Front and rear of a cleaning robot are closed by 4 mm ABS covers. Eight small holders per machine, 1,600 a year, fix them to the steel deck.

Datum is the cover's inner face, which stands upright. The deck is 6 mm thick, and its edge ends 7 mm inside the datum, or 7.6 mm at the two holders on the machine's rear face. Its top has an M5 thread 25 mm from the datum for each holder, reached from above. The cover runs on well below the deck. Above the deck's top it has only 15 mm at the two holders on the machine's front face, and more at the others.

Nothing may show on the cover's outside. Covers come off for repair and go back in the same place. Somebody may pull at a cover's edge; count on 100 N outward at one holder, in the middle of its contact with the cover. Indoors, with some damp.

An angle does this job: one leg on the deck, one on the cover. It is bent from 3 mm S235, 30 mm wide, then tumbled and zinc plated against the damp.

The upright leg hangs down past the deck's edge and is bonded to the cover, so the outside stays clean. Its flat face is 27 × 30 mm. The foot lies on the deck with a 5.5 mm hole for the M5 screw. To take a cover off, only the screws come out, and the holders stay on it.

The inside radius of 4 mm ends 7 mm from the cover, just at the deck's edge, so the foot lies flat. A pull of 100 N acts about 19 mm below the foot: 1.9 N m. At the screw hole, where 24.5 × 3 mm is left, that is 52 MPa.

CAD program (build123d, mm):

```python
"""Cover bracket."""

from build123d import *

def outline(*corners):
    """A face through the corners (u, v), or (u, v, radius) where one is rounded."""
    with BuildSketch(mode=Mode.PRIVATE) as sketch:
        turn = sum(a[0] * b[1] - a[1] * b[0] for a, b in zip(corners, corners[1:] + corners[:1]))
        Polygon(*[c[:2] for c in (corners if turn > 0 else corners[::-1])], align=None)
        for u, v, *radius in corners:
            if radius and radius[0] > 0:
                fillet(sketch.vertices().sort_by_distance((u, v, 0))[0], radius[0])
    return sketch.sketch_local


def prism(face, plane, start, end, mode=Mode.ADD, taper=0):
    """Extrudes a face, laid on a plane, from start to end along the plane's normal."""
    return extrude(plane.offset(start) * face, amount=end - start, dir=plane.z_dir, taper=taper, mode=mode)


def aim(at, way, across=None):
    """A place whose z axis points along way."""
    return Location(Plane(at, x_dir=across, z_dir=way))


def rod(d, start, end, places=(Location(),), mode=Mode.ADD):
    """A cylinder along the z axis of each place."""
    with Locations(*[p * Pos(0, 0, (start + end) / 2) for p in places]):
        Cylinder(d / 2, abs(end - start), mode=mode)


def drill(d, places, depth=12, above=1):
    """Holes down the z axis of each place."""
    rod(d, -depth, above, places, Mode.SUBTRACT)


def strip(path, t, r):
    """Section of a bent sheet, t thick to the left of the path, with inside radius r."""
    ways = [(Vector(b) - Vector(a)).normalized() for a, b in zip(path, path[1:])]
    near, far = [], []
    for p, a, b in zip(path, [ways[0], *ways], [*ways, ways[-1]]):
        turn, shift = a.cross(b).Z, Vector(-a.Y - b.Y, a.X + b.X) * (t / (1 + a.dot(b)))
        near.append((*p, 0 if abs(turn) < 1e-6 else r + t * (turn > 0)))
        far.append((p[0] + shift.X, p[1] + shift.Y, 0 if abs(turn) < 1e-6 else r + t * (turn < 0)))
    return outline(*near, *far[::-1])


SIDE = Plane.YZ  # u = y, v = z, normal +x
BACK = (0, 1, 0)
BRACKET_HOLE = aim((0, 3, -25), BACK)

with BuildPart() as bracket:  # z out to the cover, y up; its foot lies on the deck
    prism(strip([(-31, 0), (3, 0), (3, -36)][::-1], 3, 4), SIDE, -15, 15)
    drill(5.5, [BRACKET_HOLE])

result = bracket.part
```
